We need the hood of a pressure-washer surface cleaner, 8,000 a year. It keeps spray in and carries the 3.2 kg head by hand. Heights are from the ground, radii from the rotor axis.

- The swivel body sits on top at 86. From below comes a bearing housing: collar 38.5 across and 4.2 long, reaching that seat, and a 60 flange with a 56 x 1.5 O-ring on it. Three M5 screws pass at radius 24, one toward the handle.
- The rotor sweeps radius 125, up to height 56.
- A brush ring's back fills radii 143.2 to 146.2, heights 26.5 to 31. Bars under it, radii 133 to 144.5, take nine 3.5 mm tapping screws at radius 139, tips at height 39.
- The 14.3 inlet tube pivots at height 116 and drops to 30° above horizontal over the handle. The yoke that holds it has a collar 20 across, 56 to 70 from the pivot.

Allow a hand opening of 80 x 30 and an overall width of 340. Water reaches 60 °C; knocks bring 24 N m to the seat.

One piece has to be cover, handle and brush holder, so I mould it in 30% glass-filled polypropylene, which stands the warm water. Walls are 3 mm. The rim is 300 mm across, with nine notches to let water out.

The pad under the swivel is 4 mm thick against the housing's 4.2 mm collar, so the screws never squeeze the plastic. A groove 1 mm deep leaves the 1.5 mm O-ring 1.2 mm of height. Twelve radial ribs and three ring ribs, 1.4 mm at their edges, spread the knock from the pad. They clear the rotor; the inner ring is the weak spot.

Nine 7 mm bosses have pilot holes 16 mm deep; the screws use 12.5 mm.

The handle is about 33 x 22 mm in the middle and hollow, to keep its wall even. Its front is cut open along an arc, which clears the inlet and lets the core out. The opening is about 90 x 35 mm.

The part in build123d (millimetres):

```python
"""Hood."""

import math
from functools import cache
from itertools import pairwise
from build123d import *

UP = (Align.CENTER, Align.CENTER, Align.MIN)
CUT = Mode.SUBTRACT
WALL, DRAFT = 3, 1
RIM_R, RIM_Z, RIM_WALL, LEDGE_Z = 150, 14, 2.5, 34
NOTCHES, NOTCH_W, NOTCH_Z = 9, 36, 26.5
FOOT_R, FOOT_BLEND, SHOULDER, SHOULDER_RUN, SHOULDER_R = 142.5, 2.5, (140, 64.5), 0.8, 5
CROWN_R, DOME_Z, PANEL_Z = 1000, (79, 72.5), (85, 74.5)  # at the pad and at the shoulder
PANEL_X, PANEL_A, PANEL_B, PANEL_RUN = -100, 135, 61, 1.6  # an ellipse, bevelled by this run for each mm of fall
PAD_R = 33
PAD_T, PAD_RING, PAD_GROOVE = 4, 56, (2, 1)  # under the swivel body, with a groove for an O-ring 56 x 1.5
PAD_Z = PANEL_Z[0] - WALL + PAD_T
RIBS, RIB_T, RIB_Z, RING_RS = 12, 1.4, (72, 65), (31.5, 66, 101)
BOSS_AT, BOSS_D, PILOT_D, PILOT_H = 139, 7, 2.9, 16  # for the brush screws
HANDLE = [(-1, 81, -90, 35, 35.5, 0.71), (8, 104, -86, 29.5, 28.5, 0.71), (21, 121, -60, 23.5, 21, 0.72), (40, 125, -22, 17.5, 12.5, 0.73),
          (58, 124.5, 0, 16.5, 11.2, 0.73), (80, 123.7, 0, 16.5, 10.8, 0.73), (104, 122.3, 0, 16.2, 9.8, 0.73), (124, 120.6, 0, 16.2, 8.4, 0.74),
          (134.5, 119.9, 20, 16.2, 7.6, 0.75), (138.5, 116.9, 50, 16.2, 4.6, 0.79),  # a tighter corner, for an even wall
          (138, 109.5, 80, 16.7, 1.8, 0.88), (138.7, 99, 87, 17.5, 2.1, 0.88), (139.5, 86, 87, 18.7, 2.1, 0.88), (140.2, 74, 90, 20, 2.1, 0.88),
          (137, 69.5, 90, 21.5, 6, 0.88), (137.3, 55, 90, 23, 7.2, 0.88), (138, 32, 90, 25, 8.5, 0.88)]
HOLLOW = [(-1, 80, -90, 31.5, 32, 0.71), (8, 104, -86, 26, 25, 0.71), (20, 123, -60, 20, 18.5, 0.72), (39, 125, -22, 14.7, 10.3, 0.76),
          (58, 124, 0, 14.2, 8.4, 0.75), (80, 123.6, 0, 13.8, 7.7, 0.75), (104, 122.7, 0, 13.2, 6.5, 0.74), (128, 120.9, 0, 12.1, 4.3, 0.72),
          (138.3, 119.4, 0, 10.5, 1.9, 0.76)]  # cores the handle from its mouth
FOOT_ROOM = [(138.7, 73, 90, 15, 0.6, 0.8), (138.2, 69.5, 90, 16, 1.6, 0.8), (134.5, 68, 90, 18.5, 6, 0.88),
             (134.6, 50, 90, 20, 7.3, 0.88), (135, 25, 90, 22.5, 9, 0.88)]  # cores the rear foot
MOUTH = [(8, PAD_Z), (33.5, 120), (62, 137.5)]  # the arc that opens the handle toward the swivel
CHANNEL_R = (143.2, 146.2)  # the back of the strip brush
LOBES = 3
SCREW_AT = 24
SCREW_CLEAR = 5.5
HOUSING_D = 38.5


def sind(angle):
    return math.sin(math.radians(angle))


def cosd(angle):
    return math.cos(math.radians(angle))


def tand(angle):
    return math.tan(math.radians(angle))


def turned(*points):
    """A profile of (diameter, z), revolved about z."""
    with BuildPart() as part:
        with BuildSketch(Plane.XZ):
            Polygon(*((d / 2, z) for d, z in points), align=None)
        revolve()
    return part.part


def nearest(sketch, *points):
    return [sketch.vertices().sort_by_distance(point)[0] for point in points]


def dome(heights, inset):
    """Wall, shoulder and crown of the hood, with a flat pad in the middle; an inset gives the inner face."""
    crown, knee = (PAD_R + 1, heights[0] - inset), (SHOULDER[0] - inset, SHOULDER[1] - 0.4 * inset)
    edge = (knee[0] - (heights[1] - inset - knee[1]) * SHOULDER_RUN, heights[1] - inset)
    pad = [(0, crown[1])] if inset else [(PAD_R - 1, crown[1] + PAD_T - WALL), (0, crown[1] + PAD_T - WALL)]
    heel, toe = (FOOT_R, LEDGE_Z - 0.1), FOOT_R + FOOT_BLEND + 0.3
    foot = [(0, NOTCH_Z), (FOOT_R - inset, NOTCH_Z)] if inset else [(0, LEDGE_Z - 1), (toe, LEDGE_Z - 1), (toe, heel[1]), heel]
    with BuildPart() as part:
        with BuildSketch(Plane.YZ) as profile:
            with BuildLine():
                Polyline(crown, *pad, *foot, knee, edge)
                RadiusArc(crown, edge, CROWN_R)
            make_face()
            fillet(nearest(profile, knee, edge), SHOULDER_R - inset)
            if not inset:
                fillet(nearest(profile, heel), FOOT_BLEND)
        revolve()
    return part.part


@cache
def shell(inset):
    """The dome with its raised front panel."""
    with BuildPart() as part:
        for fall in (26, -2):
            with BuildSketch(Plane.XY.offset(PAD_Z - fall - inset)), Locations((PANEL_X, 0)):
                Ellipse(PANEL_A + fall * PANEL_RUN, PANEL_B + fall * PANEL_RUN, rotation=180)
        loft()
        add(dome(PANEL_Z, inset), mode=Mode.INTERSECT)
        add(dome(DOME_Z, inset))
    return part.part


def oval(x, z, turn, a, b, full):
    """The control points of the four sides of a section of the handle."""
    plane, reach = Plane((x, 0, z), (0, 1, 0), (cosd(turn), 0, -sind(turn))), (1 - full) / 0.75
    side = [(full, full), (full - reach, full + reach), (reach - full, full + reach), (-full, full)]
    return [plane.from_local_coords((a * (u * c - v * s), b * (u * s + v * c))) for c, s in ((1, 0), (0, 1), (-1, 0), (0, -1)) for u, v in side]


def horn(rows):
    """A smooth body that follows the rows of sections, as a spline follows its control points."""
    rings = [oval(*row) for row in rows]
    seams = [rings[0], *([(p + q) / 2 for p, q in zip(a, b)] for a, b in pairwise(rings[1:-1])), rings[-1]]
    sides = [slice(k, k + 4) for k in range(0, 16, 4)]
    skin = [Face.make_bezier_surface([row[side] for row in span]) for span in zip(seams, rings[1:], seams[1:]) for side in sides]
    ends = [Face(Wire([Edge.make_bezier(*row[side]) for side in sides])) for row in (rings[0], rings[-1])]
    return Solid(Shell(skin + ends))


def behind_mouth(bottom):
    """The room behind the handle's mouth, from this height up."""
    with BuildPart() as part:
        with BuildSketch(Plane.XZ):
            with BuildLine():
                ThreePointArc(MOUTH)
                Polyline(MOUTH[2], (MOUTH[2][0] + 20, 150), (RIM_R + 10, 150), (RIM_R + 10, bottom), (0, bottom), MOUTH[0])
            make_face()
        extrude(amount=2 * RIM_R, both=True)
    return part.part


@cache
def handle():
    """A hollow grip on a curved front leg and a flat rear one."""
    with BuildPart() as part:
        add(horn(HANDLE))
        add(horn(HOLLOW), mode=CUT)
        add(behind_mouth(0), mode=Mode.INTERSECT)
    return part.part


def rim():
    """The notched rim, with a groove for the brush between it and the wall."""
    roof, lean = LEDGE_Z - WALL, (LEDGE_Z - RIM_Z) * tand(DRAFT)
    outer, inner = (RIM_R - lean, LEDGE_Z), (RIM_R - RIM_WALL - lean, roof)
    with BuildPart() as part:
        with BuildSketch(Plane.YZ) as profile:
            Polygon((RIM_R, RIM_Z), outer, (FOOT_R - 8, LEDGE_Z), (FOOT_R - 8, NOTCH_Z), (FOOT_R - 0.2, NOTCH_Z), (FOOT_R - 0.1, roof),
                    inner, (RIM_R - RIM_WALL, RIM_Z), align=None)
            fillet(nearest(profile, outer), 3.8)
            chamfer(nearest(profile, inner), 0.5)
        revolve()
        add(notches(12), mode=CUT)
        with Locations((0, 0, NOTCH_Z)), PolarLocations(CHANNEL_R[1] + 1.4, NOTCHES, 180):  # lands that keep the brush over its clamp bars
            Cone(1.1, 1.3, roof + 0.5 - NOTCH_Z, align=UP)
    return part.part


def notches(reach):
    half = [(NOTCH_W / 2 - 0.3, NOTCH_Z), (NOTCH_W / 2 + 0.5, RIM_Z - 0.2), (NOTCH_W / 2 + 4, RIM_Z - 0.2), (NOTCH_W / 2 + 4, RIM_Z - 2)]
    with BuildPart() as part:
        with BuildSketch(Plane.YZ.offset(FOOT_R + 1)) as profile:
            Polygon(*half[::-1], *((-y, z) for y, z in half), align=None)
            fillet(profile.vertices().filter_by(lambda v: abs(v.X) < NOTCH_W / 2 + 1), 2)
        extrude(amount=reach)
    return [place * part.part for place in PolarLocations(0, NOTCHES, 180)]


@cache
def hood_room():
    """The room under the hood, less its ribs and screw bosses."""
    lean = 20 * tand(DRAFT)
    with BuildPart() as rib:
        for x, z in zip((RING_RS[0], FOOT_R), RIB_Z):
            with BuildSketch(Plane.YZ.offset(x)):
                Polygon((-RIB_T / 2, z), (RIB_T / 2, z), (RIB_T / 2 + lean, z + 20), (-RIB_T / 2 - lean, z + 20), align=None)
        loft()
    with BuildPart() as room:
        add([shell(WALL), horn(FOOT_ROOM)])
        for r in RING_RS:
            z = RIB_Z[0] - 1 + (RIB_Z[1] - RIB_Z[0]) * (r - RING_RS[0]) / (FOOT_R - RING_RS[0])
            add(turned((2 * r - RIB_T, z), (2 * r + RIB_T, z), (2 * (r + lean) + RIB_T, z + 20), (2 * (r - lean) - RIB_T, z + 20)),
                rotation=(0, 0, 90), mode=CUT)
        with PolarLocations(0, RIBS, 180 / RIBS):
            add(rib.part, mode=CUT)
        with Locations((0, 0, NOTCH_Z)), PolarLocations(BOSS_AT, NOTCHES, 180):
            Cone(BOSS_D / 2, BOSS_D / 2 + 0.5, 50, align=UP, mode=CUT)
    return room.part


with BuildPart() as hood:
    add(shell(0))
    add(rim())
    add(handle())
    add(hood_room(), mode=CUT)
    with Locations((0, 0, NOTCH_Z)), PolarLocations(BOSS_AT, NOTCHES, 180):
        Cone(PILOT_D / 2 + 0.07, PILOT_D / 2 - 0.07, PILOT_H, align=UP, mode=CUT)
    with Locations((0, 0, PAD_Z - PAD_T)):  # for the bearing housing, its O-ring and its screws
        mean, (width, depth) = PAD_RING + 1.5, PAD_GROOVE
        add(turned((mean - width - 0.1, 0), (mean + width + 0.1, 0), (mean + width, depth), (mean - width, depth)), mode=CUT)
        Cone(HOUSING_D / 2 + 0.3, HOUSING_D / 2 + 0.2, PAD_T, align=UP, mode=CUT)
        with PolarLocations(SCREW_AT, LOBES):
            Cone(SCREW_CLEAR / 2 + 0.1, SCREW_CLEAR / 2, PAD_T, align=UP, mode=CUT)

result = hood.part
```
